- One at each end of a 52 mm wide rack power strip, fixing it to the cabinet's rear post.
- Datum: the strip's end, on its centreline; y points away from the strip.
- Strip side: flat rear face with two M4 nuts at x ±9, y -11.
- Post side: a flat post lies directly behind, so nothing may stand out there. M6 screws come at x 0 or about 18.5 to either side, at heights that vary by 20 mm or more.
- Behind the strip, a spacer 20 mm in diameter and 3 mm thick is centred at y -77.7. It belongs to a hanging button, and both are unscrewed when the lugs are used.
- At the top end only, a cord gland stands on the strip's end at x 0, up to 34 mm across and 26 mm high. Its back is 6 to 8 mm in front of the lug, and a 12 mm cord runs on upward from it.
- Worst load: 60 N pulling the strip off the post, all on one lug.
- Dry room.
- 40,000 a year.

Because the post's holes vary, the lug has three upright slots, 33 × 8 mm and 18.5 mm apart. An M6 screw can sit up to 30 mm beyond the strip's end. On the top lug, the gland and its cord keep a screwdriver from the middle slot; the gland reaches 17 mm out, so it is also in a straight screwdriver's way along most of the outer slots. A hexagon screw with a 1.6 mm washer, which its head needs over an 8 mm slot, must be put in the slot to be used before the lug goes onto the strip. Its 4 mm high head is then turned from the side with a thin 10 mm open spanner: of the 6 mm behind the gland, the washer leaves it about 4.

The lug is a flat blank of 2 mm DC01 steel, 51 × 58 mm, pierced and blanked in a progressive die and powder coated. It laps 22 mm onto the strip. The corners have a 4 mm radius.

The two M4 holes are countersunk from the post's side to 7.5 mm. The head's cone is 1.75 mm high and disappears in the 2 mm sheet, so the lug lies flat.

With the M6 screw at the slots' far end, the lever to the M4 screws is 30 + 11 = 41 mm. Beside the countersinks 36 mm of width remains: 60 × 41/(36 × 2²/6) = 103 MPa; DC01 yields from 140. An outer slot also twists the lug, which is to be tested.

The part in CadQuery (millimetres):

```python
"""Mounting lug."""

import cadquery as cq

LUG_WIDTH, LUG_REACH, LUG_LAP, LUG_SHEET, LUG_CORNER = 51, 36, 22, 2, 4
LUG_SLOT, LUG_SLOT_PITCH = (33, 8), 18.5
LUG_SCREW_X = 9
LUG_SCREW_IN = 11
SINK = {2.5: (4.4, 3), 3: (5.4, 3.7), 4: (7.5, 5.1)}  # head and hole of the undercut flat-head screws

lug = (
    cq.Workplane("XY", origin=(0, (LUG_REACH - LUG_LAP) / 2, 0))
    .box(LUG_WIDTH, LUG_REACH + LUG_LAP, LUG_SHEET, centered=(True, True, False))
    .edges("|Z")
    .fillet(LUG_CORNER)
    .faces("<Z")
    .workplane(origin=(0, LUG_SLOT[0] / 2, 0))
    .rarray(LUG_SLOT_PITCH, 1, 3, 1)
    .slot2D(*LUG_SLOT, angle=90)
    .cutThruAll()
    .faces("<Z")
    .workplane(origin=(0, 0, 0))  # seen from below, y points to the lap
    .pushPoints([(side * LUG_SCREW_X, LUG_SCREW_IN) for side in (-1, 1)])
    .cskHole(SINK[4][1], SINK[4][0], 90)
)

result = lug
```
